- Left half (y < 0) of a 22 g toy helicopter's body. Mast axis is z, ground z = 0, tail +x; mm. It sees daily crashes. 200,000 a year.
- Inner frame: 1.3 pegs at x ±9.9, z 23.6, reaching y −5.4; 4.8 tower, top z 36.9; two motor pockets, 7.8 across, at x ±9.9, z 20.6 to 30, whose 6 mm motors stand up to z 36.4.
- Gears: 18.1 across, z 16.1 to 22.3.
- Foot bush: 2.8, flange 4 on z 12.9.
- Boom socket: eye 4 across, y ±1, at x 23.2, z 30.2.
- Right half: three bosses end at y −4.8. 1.4 screws enter from this side at (x, z) = (±4.2, 33.2), (13.4, 13.5) and the eye. A brace lies outside the third, on y −6.7.
- Landing-gear latches: 3.3 wide, x −10.25 and 8.25, z 14.3 to 16.1.
- Board tabs: 4 x 1, x −29 and −19, z 14.6.
- Battery: taped on at z 18.2, x −36.4 to −16.4.
- Canopy: 1.8 hole at x 0, z 33.9, inner face y −8.4.

Everything this half holds can be laid in sideways, so every feature opens along y and a two-plate mould is enough. ABS suits it: tough in a crash and stable in size. The wall is 1.1 mm with 1° draft.

The side stands at y −6.7 and swells to a radius of 10.7 mm round the gears. Inside the wall that leaves 0.5 mm round the wheels. Tower, foot bush and boom socket lie in half-round seats that the other half completes. The inner frame's pegs enter 1.4 mm sockets with 0.3 mm lead-ins, because they are joined blind.

Latches and board tabs go into windows through the side, which need no slides. Three short bosses with 1.6 mm clearance holes meet the other half's bosses at y −4.8, and a fourth presses on the boom socket's eye, so the screws pull the halves together. The canopy's peg is 1.7 mm thick with a rounded tip, and the shoulder at its root sets the canopy's distance. Slots vent the side.

CAD program (CadQuery, mm):

```python
"""Left frame."""

import math
import cadquery as cq

DRAFT = 1
LEAD_IN = 0.3
FRAME_CLEAR = 1.6
MODULE = 0.3
PINION_TEETH = 7
WHEEL_TEETH = 59
MOTOR_X = MODULE * (PINION_TEETH + WHEEL_TEETH) / 2
FOOT_D = 2.8
FOOT_FLANGE_D = 4
POCKET_D = 7.8
TOWER_D = 4.8
TOWER_Z = (23, 36.9)
PEG_D, PEG_Z, PEG_SOCKET_D = 1.3, 23.6, 3.3
WALL, HALF_WIDTH, TAIL_HALF_WIDTH, FLOOR_Z = 1.1, 6.7, 4.2, 11.8
INSIDE = HALF_WIDTH - WALL
BOOM_Z, KNUCKLE_X, KNUCKLE_R, KNUCKLE_RING, KNUCKLE_BORE = 30.2, 23.2, 4, 4.6, 3
FRAME_REAR_X, FRAME_FRONT_X = 15.1, -14.4
TRAY_X, TRAY_Z, ARM_Z = (-34, -16.4), 18.2, 12.7
FRAME_OUTLINE = [(-15.3, FLOOR_Z), (FRAME_REAR_X, FLOOR_Z), (FRAME_REAR_X, 18.5), (24, 27.3), (KNUCKLE_X, 33.7), (20.4, 34), (15.2, 34.9), (10, 35.7), (4.8, 36.3), (-3.6, 36.5),
                 (FRAME_FRONT_X, 30.5), (FRAME_FRONT_X, TRAY_Z), (TRAY_X[0], TRAY_Z), (TRAY_X[0], ARM_Z), (-17, ARM_Z)]
GUARD_R, GUARD_TOP = 10.7, 24.7  # the swelling round the wheels
SADDLE_X, MOTOR_BAY_X = 3.4, 13.4
VENTS = [(9.3, 32.3, 6, 1.8, 0), (8.5, 29.4, 7.5, 1.8, 0), (7.7, 26.5, 10.4, 1.8, 0), (9.9, 21, 3, 1.3, 20), (-9.9, 20.5, 3, 1.3, 90)]
LOUVRES, LOUVRE_W, LOUVRE_H = VENTS[:3], 0.7, 0.35  # a lip stands over each of these
GILLS, GILL_R = [(15.8, 23.3, 3.7, 1.6, -55), (18.2, 25.5, 3, 1.6, -55), (20.4, 27.5, 2.1, 1.5, -55)], 0.4
GUARD_VENTS = [(0, 22.4, 9.5, 1.4, 0), (0, 19.4, 9.5, 1.4, 0), (-4, 15.2, 3.3, 1.2, 90), (4, 15.2, 3.3, 1.2, 90), (0, 14.8, 3.4, 1.7, 0)]
BOSS_D = 3
TOP_SCREWS = [(-4.2, 33.2), (4.2, 33.2)]
BRACE_ROOT = (13.4, 13.5)
CANOPY_PEG, CANOPY_PEG_D, CANOPY_SEAT_Y, CANOPY_PEG_Y = (0, 33.9), 1.7, 8.4, 10.3
LUG_X = (-10.25, 8.25)
LUG_W = 3.3
LATCH_Z = (14.3, 16.1)
SOCKET_ROOT_D = 4
SOCKET_EYE_T = 2
BOARD_Z = 14.6
BOARD_T = 1
BOARD_TABS, BOARD_TAB_L = (-29, -19), 4


def side_plane(y):
    """Sketches in x and z at that y; they extrude toward -y."""
    return cq.Workplane("XZ", origin=(0, y, 0))


def lead_in(mouth, inward, d):
    """The chamfer at the mouth of a bore of that diameter."""
    return cq.Solid.makeCone(d / 2 + LEAD_IN, d / 2, LEAD_IN, cq.Vector(*mouth), cq.Vector(*inward))


def slot(y, row, depth, corner=0.0):
    x, z, length, width, angle = row
    plane = side_plane(y).transformed(rotate=(0, 0, angle), offset=(x, z, 0))
    if corner:
        return plane.rect(length, width).extrude(depth).edges("|Y").fillet(corner)
    return plane.slot2D(length, width).extrude(depth)


def polygon(points):
    """A plate 1 thick, with its top at z = 0."""
    return cq.Workplane("XY").polyline(points).close().extrude(-1)


def top_wire(plate):
    return plate.faces(">Z").val().outerWire()


def drafted(outline, depth):
    """The outline, drawn flat in XY, stood up in XZ and drawn out toward -y with draft."""
    inset = depth * math.tan(math.radians(DRAFT))
    tip = outline.offset2D(-inset, "intersection")[0].moved(cq.Location(cq.Vector(0, 0, depth)))
    solid = cq.Solid.makeLoft([outline, tip])
    return cq.Workplane(obj=solid).rotate((0, 0, 0), (1, 0, 0), 90)


def frame_outline():
    knuckle = cq.Workplane("XY").pushPoints([(KNUCKLE_X, BOOM_Z)]).circle(KNUCKLE_R).extrude(-1)
    return top_wire(polygon(FRAME_OUTLINE).union(knuckle))


def frame_plan(inset):
    """What the left frame may fill, seen from above: the side, which narrows to the tail, and the guard round the wheels."""
    knee, end = FRAME_REAR_X + 0.2, KNUCKLE_X + KNUCKLE_R + 1
    side = (
        cq.Workplane("XY")
        .polyline([(-40, 0), (-40, inset - HALF_WIDTH), (knee, inset - HALF_WIDTH), (end, inset - TAIL_HALF_WIDTH), (end, 0)])
        .close()
        .extrude(45)
    )
    guard = (
        cq.Workplane("XZ")
        .polyline([(0, 0), (GUARD_R - inset, 0), (GUARD_R - inset, GUARD_TOP - inset - 0.5), (0, GUARD_TOP - inset + 0.6)])
        .close()
        .revolve(360, (0, 0, 0), (0, 1, 0))
    )
    return side.union(guard)


def frame_room():
    """The hollow of the left frame, with the gaps in its rim."""
    inner = frame_outline().offset2D(-WALL, "intersection")[0]
    hollow = (
        cq.Workplane(obj=inner).toPending().extrude(-1)
        .union(polygon([(SADDLE_X, 33), (MOTOR_BAY_X, 33), (MOTOR_BAY_X, 39), (SADDLE_X, 39)]))  # over the rear motor
        .union(polygon([(-SADDLE_X, 30), (-SADDLE_X, 39), (TRAY_X[1], 39), (TRAY_X[1], 15), (-10, 15)]))  # round the front motor
        .union(polygon([(-38, TRAY_Z - WALL), (-38, 10), (-15, 10), (-15, TRAY_Z - WALL)]))  # under the board
        .union(cq.Workplane("XY").pushPoints([(x, FLOOR_Z) for x in LUG_X]).rect(LUG_W + 0.4, 3).extrude(-1))
    )
    tabs = (
        side_plane(-INSIDE)
        .pushPoints([(x, BOARD_Z + BOARD_T / 2) for x in BOARD_TABS])
        .rect(BOARD_TAB_L + 0.1 + 2 * LEAD_IN, BOARD_T + 0.1 + 2 * LEAD_IN)
        .extrude(LEAD_IN + 0.02, taper=45)  # leads the board's tabs in
    )
    return drafted(top_wire(hollow), GUARD_R + 1).intersect(frame_plan(WALL)).union(tabs)


def frame_shell():
    """What both side frames share, as the left one."""
    pegs = [(MOTOR_X, PEG_Z), (-MOTOR_X, PEG_Z)]
    shell = drafted(frame_outline(), GUARD_R + 1).intersect(frame_plan(0)).cut(frame_room())
    # sockets for the inner frame's pegs
    shell = shell.union(side_plane(-INSIDE - 0.3).pushPoints(pegs).circle(PEG_SOCKET_D / 2).extrude(POCKET_D / 2 + 0.05 - INSIDE - 0.3))
    shell = shell.cut(side_plane(-POCKET_D / 2).pushPoints(pegs).circle(PEG_D / 2 + 0.05).extrude(INSIDE - POCKET_D / 2))
    for x, z in pegs:
        shell = shell.cut(cq.Workplane(obj=lead_in((x, -POCKET_D / 2 - 0.05, z), (0, -1, 0), PEG_D + 0.1)))
    for x, z, length, width, angle in LOUVRES:
        lip = (x, z + (width + LOUVRE_W) / 2 + 0.1, length - 0.6, LOUVRE_W, angle)
        shell = shell.union(slot(-HALF_WIDTH, lip, LOUVRE_H))
    seat = side_plane(-HALF_WIDTH + 0.3).pushPoints([CANOPY_PEG]).circle(CANOPY_PEG_D / 2 + 0.4).extrude(CANOPY_SEAT_Y - HALF_WIDTH + 0.3)
    peg = (
        side_plane(-CANOPY_SEAT_Y)
        .pushPoints([CANOPY_PEG])
        .circle(CANOPY_PEG_D / 2)
        .extrude(CANOPY_PEG_Y - CANOPY_SEAT_Y)
        .faces("<Y")
        .edges()
        .fillet(0.4)
    )
    # the ring round the rear screw
    ring = side_plane(-TAIL_HALF_WIDTH + 0.1).pushPoints([(KNUCKLE_X, BOOM_Z)]).circle(KNUCKLE_RING / 2).extrude(1.5)
    return shell.union(seat).union(peg).union(ring).cut(frame_windows()).cut(frame_seats())


def frame_seats():
    """What the two frames close round."""
    tower = cq.Workplane("XY", origin=(0, 0, TOWER_Z[1] - 3)).circle(TOWER_D / 2).extrude(4)  # the tower
    foot = cq.Workplane("XY", origin=(0, 0, FLOOR_Z - 1.5)).circle(FOOT_D / 2).extrude(3)  # the foot bush
    flange = cq.Workplane("XY", origin=(0, 0, FLOOR_Z + WALL)).circle(FOOT_FLANGE_D / 2 + 0.1).extrude(1)
    socket = cq.Workplane("YZ", origin=(KNUCKLE_X + 2.2, 0, BOOM_Z)).circle(SOCKET_ROOT_D / 2).extrude(3)  # the boom socket
    return tower.union(foot).union(flange).union(socket)


def frame_windows():
    windows = (
        side_plane(-3)
        .pushPoints([(x, sum(LATCH_Z) / 2) for x in LUG_X])
        .rect(LUG_W + 0.2, LATCH_Z[1] - LATCH_Z[0])
        .pushPoints([(LUG_X[1], FLOOR_Z)])
        .rect(LUG_W + 0.2, 1.6)
        .pushPoints([(x, BOARD_Z + BOARD_T / 2) for x in BOARD_TABS])
        .rect(BOARD_TAB_L + 0.1, BOARD_T + 0.1)
        .extrude(9)
    )
    for row in VENTS + GUARD_VENTS:
        windows = windows.union(slot(-3, row, 9))
    for row in GILLS:
        windows = windows.union(slot(-3, row, 9, GILL_R))
    return windows.cut(frame_plan(WALL + 0.05))


def boss(at, d, y_root, y_tip):
    """A drafted boss along y."""
    length = abs(y_tip - y_root)
    tip_r = d / 2 - length * math.tan(math.radians(0.6))
    return cq.Workplane(obj=cq.Solid.makeCone(d / 2, tip_r, length, cq.Vector(at[0], y_root, at[1]), cq.Vector(0, y_tip - y_root, 0)))


def bore(at, d, y0, y1):
    return side_plane(y1).pushPoints([at]).circle(d / 2).extrude(y1 - y0)


BOSS_SPLIT = -4.8  # where the right frame's long bosses meet the left frame's short ones
KNUCKLE, KNUCKLE_SEAT = (KNUCKLE_X, BOOM_Z), -SOCKET_EYE_T / 2 - WALL


def corner_notch():
    """In the left frame's rim, for the right frame's boss at the braces' root."""
    return (
        cq.Workplane("XZ")
        .pushPoints([(BRACE_ROOT[0] + 0.3, BRACE_ROOT[1] - 0.3)])
        .rect(BOSS_D + 0.9, BOSS_D + 0.9)
        .extrude(-BOSS_SPLIT, taper=DRAFT)
    )


frame = frame_shell().cut(corner_notch())
for at, d in (*((at, BOSS_D + 0.5) for at in TOP_SCREWS), (BRACE_ROOT, BOSS_D + 0.2)):
    frame = frame.union(boss(at, d, -INSIDE - 0.3, BOSS_SPLIT)).cut(bore(at, FRAME_CLEAR, -7, 0))
frame = (
    frame.union(boss(KNUCKLE, KNUCKLE_RING - 0.1, -TAIL_HALF_WIDTH - 0.2, -SOCKET_EYE_T / 2))
    .cut(boss(KNUCKLE, KNUCKLE_BORE, -7, KNUCKLE_SEAT))
    .cut(bore(KNUCKLE, FRAME_CLEAR, -7, 0))
)

result = frame
```
